The front wheel on each side of a pool robot drives its rubber track and also passes power on to a brush. Datum: the wheel's inner face, on its axis; z outward. The track's lugs are 12.43 mm apart, 4.5 mm high and reach from z = -1 to 29.2; its inner face lies at a 68.5 mm radius and may be stretched by 0.6 mm. The edge of a fixed side plate, at z = -2, stops the lugs inward. Two pinions of 20 teeth, module 1.5, work 43.5 mm from the axis, from z = -0.5 to 7.5; one drives, the other takes power off. A bush, 25 mm across and 22 mm long with a 2.5 mm key, is pressed in from inside. A cover snaps into the outer end with a skirt of 60.45 mm radius and beads to 61.0 mm, 2.9 to 3.7 mm deep. The torque is 2 N m, peak 5, at 23 rpm, in water with sand. 120,000 are needed a year.

Pinions of 20 teeth at 43.5 mm centres call for an internal ring of 78. I mould it into the wheel's rim, so the torque passes from gear to track through one piece, with no joint to work loose. At 5 N m the ring tooth sees 5 / 0.0585 = 85 N, which acetal bears, and it runs wet without grease.

Outside, 35 teeth reach a 69.1 mm radius and stretch the track slightly. The rim between them lies at least 0.8 mm below the lugs' tips. A flange from z = 29.6 outward, as high as the teeth, keeps the lugs from walking off outward; inward, the side plate stops them.

The ring is 8 mm deep. Behind it a 3 mm web with six 24 mm holes lets water and sand through, and six ribs stiffen it out to the rim. The hub has a groove for the bush's key.

A two-plate mould parts at the flange and its halves meet in the web. The cover's groove is only about 0.5 mm deep and strips off the core, a stretch of 0.9% that acetal bears. The flange's edge lies in the other half, so that the open mould leaves the rim free to stretch. The groove's outer flank slopes at 45°, from 2.4 mm deep at the lip to 2.95 mm at the groove's floor: with an almost square flank, of 0.05 mm of slope over 0.55 mm, the core would shear the lip. The cover's beads clear the flank by 0.1 mm.

The model, in build123d:

```python
"""Drive wheel."""

import math
from build123d import *

FINE_DRAFT = 0.6
SIDES = (1, -1)
BELT_IN = 68.5
WHEEL_TEETH = 35
WHEEL_FLANGE = 2.4
TRACK_STRETCH = 0.6  # the wheels' teeth stretch a track by 0.5%, to 8 N; they are drawn into its rubber
WHEEL_WIDTH = 32
RIM_IN, RIM_OUT = 60.4, 63.2
WEB_Z, WEB_THICK, HUB_LENGTH, HUB_BORE, ROOT_R = 8, 3, 22, 25, 1.4
MODULE = 1.5
RING_TEETH = 78
BACKLASH = 0.4


def slope(degrees):
    return math.tan(math.radians(degrees))


def polar(r, degrees):
    return r * math.cos(math.radians(degrees)), r * math.sin(math.radians(degrees))


def spot(axis, u, v, w):
    """The point w along an axis, with (u, v) across it: y and z for "x", x and z for "y", x and y for "z"."""
    return Vector({"x": (w, u, v), "y": (u, w, v), "z": (u, v, w)}[axis])


def outline_edges(corners, axis, w, inset=0.0):
    """Lines and arcs round corners (u, v) or (u, v, radius), moved inward by inset."""
    points = [Vector(c[0], c[1]) for c in corners]
    after = points[1:] + points[:1]
    hand = math.copysign(1, sum(a.cross(b).Z for a, b in zip(points, after)))
    rounds = []
    for k, (corner, p) in enumerate(zip(corners, points)):
        a, b = (p - points[k - 1]).normalized(), (after[k] - p).normalized()
        p += Vector(0, 0, hand).cross(a + b) * (inset / (1 + a.dot(b)))
        if len(corner) == 2:
            rounds.append([p])
            continue
        r, half = corner[2] - inset * math.copysign(1, a.cross(b).Z * hand), math.radians(a.get_angle(b)) / 2
        rounds.append([p - a * r * math.tan(half), p + (b - a).normalized() * (r / math.cos(half) - r), p + b * r * math.tan(half)])
    rounds = [[spot(axis, p.X, p.Y, w) for p in group] for group in rounds]
    edges = []
    for group, following in zip(rounds, rounds[1:] + rounds[:1]):
        if len(group) == 3:
            edges.append(Edge.make_three_point_arc(*group))
        if (following[0] - group[-1]).length > 1e-6:
            edges.append(Edge.make_line(group[-1], following[0]))
    return edges


def outline(corners, axis, w, inset=0.0):
    return Wire(outline_edges(corners, axis, w, inset))


def ruled(near, far):
    """The solid between two like outlines, with true planes and cones where it has them."""
    faces = [Face(Wire(near)), Face(Wire(far))]
    for a, b in zip(near, far):
        if a.geom_type == GeomType.LINE:
            faces.append(Face(Wire.make_polygon([a @ 0, a @ 1, b @ 1, b @ 0])))
        elif (b.arc_center - a.arc_center).cross(a.normal()).length < 1e-6:
            faces.append(Face.revolve(Edge.make_line(a @ 0, b @ 0), math.degrees(a.length / a.radius), Axis(a.arc_center, a.normal())))
        else:
            faces.append(Face.make_surface_from_curves(a, b))
    return Solid(Shell(faces)).fix()


def oblong(u0, u1, v0, v1, r=0):
    return [(u, v, r) if r else (u, v) for u, v in ((u0, v0), (u1, v0), (u1, v1), (u0, v1))]


def centred(u, v, width, height, r=0):
    return oblong(u - width / 2, u + width / 2, v - height / 2, v + height / 2, r)


def prism(corners, axis, start, end, draft=0.0, inset=0.0):
    """An outline drawn along an axis from start to end, narrowing by the draft."""
    if not draft:
        return Solid.extrude(Face(outline(corners, axis, start, inset)), spot(axis, 0, 0, end - start))
    return ruled(outline_edges(corners, axis, start, inset), outline_edges(corners, axis, end, inset + abs(end - start) * slope(draft)))


def rods(places, axis, d, start, end, draft=0.0):
    """Round bosses, pins or holes along an axis, d across at start and narrowing by the draft."""
    way, length = spot(axis, 0, 0, end - start), abs(end - start)
    planes = [Plane(spot(axis, u, v, start), z_dir=way) for u, v in places]
    if draft:
        return [Solid.make_cone(d / 2, d / 2 - length * slope(draft), length, plane) for plane in planes]
    return [Solid.make_cylinder(d / 2, length, plane) for plane in planes]


def half_section(corners):
    """The face through corners (r, z) that is revolved about Z."""
    return Face(outline(corners, "y", 0))


def cut(*tools):
    add([t for tool in tools for t in (tool if isinstance(tool, list) else [tool])], mode=Mode.SUBTRACT)


def gear_face(teeth, root, tip, thickness):
    """Involute teeth of 20 degrees, one of them toward +y; thickness on the pitch circle."""
    pitch, pressure = MODULE * teeth / 2, math.radians(20)
    base = pitch * math.cos(pressure)

    def half_angle(r):
        roll = math.acos(base / max(r, base))
        return math.degrees(thickness / 2 / pitch + math.tan(pressure) - pressure - math.tan(roll) + roll)

    low, edges = max(root, base), []
    for middle in (90 + 360 * k / teeth for k in range(teeth)):
        for side in (-1, 1):
            flank = [polar(r, middle + side * half_angle(r)) for r in (low, (low + tip) / 2, tip)]
            edges.append(Edge.make_three_point_arc(*flank))
            if root < low:
                edges.append(Edge.make_line(polar(root, middle + side * half_angle(low)), flank[0]))
        edges.append(Edge.make_line(*(polar(tip, middle + side * half_angle(tip)) for side in SIDES)))
        edges.append(Edge.make_line(polar(root, middle + half_angle(low)), polar(root, middle + 360 / teeth - half_angle(low))))
    return Face(Wire.combine(edges)[0])


def spun(shape, count, first=0.0):
    return [shape.rotate(Axis.Z, first + 360 * k / count) for k in range(count)]


geared = True

top, web, lean, tip = WHEEL_WIDTH, WEB_Z + WEB_THICK, slope(FINE_DRAFT), BELT_IN + TRACK_STRETCH
flange, under_web = top - WHEEL_FLANGE, (RIM_IN - 0.1, WEB_Z) if geared else (RIM_IN - 0.1, WEB_Z, ROOT_R)
flank = [(RIM_OUT - 1.2, 3.6), (RIM_OUT - 0.4, 3.6), (RIM_OUT - 0.15, 1.65, ROOT_R), (tip, 1.3)]
with BuildPart() as part:
    revolve(half_section([(RIM_OUT - flange * lean, 0), (RIM_OUT, flange, ROOT_R), (tip + 0.05, flange), (tip + 0.05, top), (RIM_IN + 0.7, top),
                          (RIM_IN + 0.2, top - 1), (RIM_IN + 0.2, top - 2.4), (RIM_IN + 0.75, top - 2.95), (RIM_IN + 0.75, top - 4.4), (RIM_IN + 0.15, top - 5.6),  # the cover's groove; its outer flank slopes at 45 degrees, to strip off the core
                          (RIM_IN - 0.1, web, ROOT_R), (15.2, web, ROOT_R), (15, HUB_LENGTH), (HUB_BORE / 2 - HUB_LENGTH * lean, HUB_LENGTH),
                          (HUB_BORE / 2, 0), (15.1, 0), (15.2, WEB_Z, ROOT_R), under_web, (RIM_IN, 0)]), Axis.Z)
    add(spun(prism(flank + [(c[0], -c[1], *c[2:]) for c in flank[::-1]], "z", flange, 0, 0.5), WHEEL_TEETH, -90))
    cut(prism(centred(HUB_BORE / 2 - 0.2, 0, 2.3, 2.8), "z", 0, HUB_LENGTH, FINE_DRAFT))
    add(spun(prism(oblong(14, RIM_IN + 0.6, -0.9, 0.9), "z", web - 0.5, HUB_LENGTH - 2, FINE_DRAFT), 6, 30))
    cut(rods([polar(39, 60 * k) for k in range(6)], "z", 24, WEB_Z - 1, web + 1))
    if geared:
        pitch = MODULE * RING_TEETH / 2
        with BuildSketch():
            Circle(RIM_IN + 1)
            add(gear_face(RING_TEETH, pitch - 0.85 * MODULE, pitch + 1.15 * MODULE, (math.pi * MODULE + BACKLASH) / 2), mode=Mode.SUBTRACT)
        extrude(amount=WEB_Z)

result = part.part
```
